- Function: carries heat from a warm tray floor into five flat-bottomed vessels and a glass thermometer, up to 130 °C.
- Vessels are up to 44 mm in diameter, with at least 30 mm of height in the heat. The thermometer's stem is 6 to 8 mm.
- It stands loose on the tray's flat floor, 109 × 319 mm, whose edges have a 1 mm fillet. Datum: floor centre, front towards −x.
- It passes an opening of 106 × 316 mm in a deck whose top is 42.8 mm above the floor.
- The thermostat's bulb lies in the floor from x −56.5 to −6.5, at y 15. The thermometer should stand near it.
- A user lifts it out cold, with two hands and no tools, and washes it in detergent or ethanol.
- 5 kg at most. Quantity: 1,000 a year.

Aluminium conducts well and keeps the weight down: 1,276 cm³ of 6061-T6 is 3.4 kg, where brass would be 10.8 kg. It is milled from 4 × 2.25 in bar, and the underside is cut last so that it stays flat within 0.1 mm.

- At 101.6 × 305 mm it drops through the opening with 2.2 mm free at each side and 5.5 mm at each end.
- The height of 50.8 mm leaves 8 mm above the deck to grip.
- The wells are 44.5 mm wide and 38 mm deep, over 12.8 mm of solid metal that spreads the heat.
- They stand 57 mm apart, staggered 12.7 mm to each side. That leaves 17.9 mm between wells, against 12.5 mm in a straight line.
- The 10 mm thermometer hole fits in the space that this opens, at x −25.4, 15 mm to one side of the bulb's line.
- Outer edges are broken 0.5 mm for the hands.

CAD program (OpenSCAD, mm):

```openscad
// Block.

$fn = 96;

BLOCK_W = 101.6;
BLOCK_L = 305;
BLOCK_H = 50.8;
EDGE = 0.5;
WELL_D = 44.5;
WELL_DEPTH = 38;
WELL_PITCH = 57;
STAGGER = 12.7;
WELL_AT = [for (i = [0:4]) [STAGGER * (i % 2 == 0 ? 1 : -1), (i - 2) * WELL_PITCH]];
PROBE_D = 10;               // for the thermometer
PROBE_AT = [-25.4, 0];
eps = 0.01;

module outline() {
    hull() {
        square([BLOCK_W - 2 * EDGE, BLOCK_L], center = true);
        square([BLOCK_W, BLOCK_L - 2 * EDGE], center = true);
    }
}

module body() {
    hull() {
        linear_extrude(BLOCK_H)
            offset(delta = -EDGE) outline();
        translate([0, 0, EDGE])
            linear_extrude(BLOCK_H - 2 * EDGE) outline();
    }
}

// Blind hole down from z = 0, with a chamfered rim
module hole(d) {
    translate([0, 0, -WELL_DEPTH])
        cylinder(d = d, h = WELL_DEPTH + eps);
    translate([0, 0, -EDGE])
        cylinder(r1 = d / 2, r2 = d / 2 + EDGE + eps, h = EDGE + eps);
}

difference() {
    body();
    translate([0, 0, BLOCK_H]) {
        for (p = WELL_AT)
            translate(p) hole(WELL_D);
        translate(PROBE_AT) hole(PROBE_D);
    }
}
```
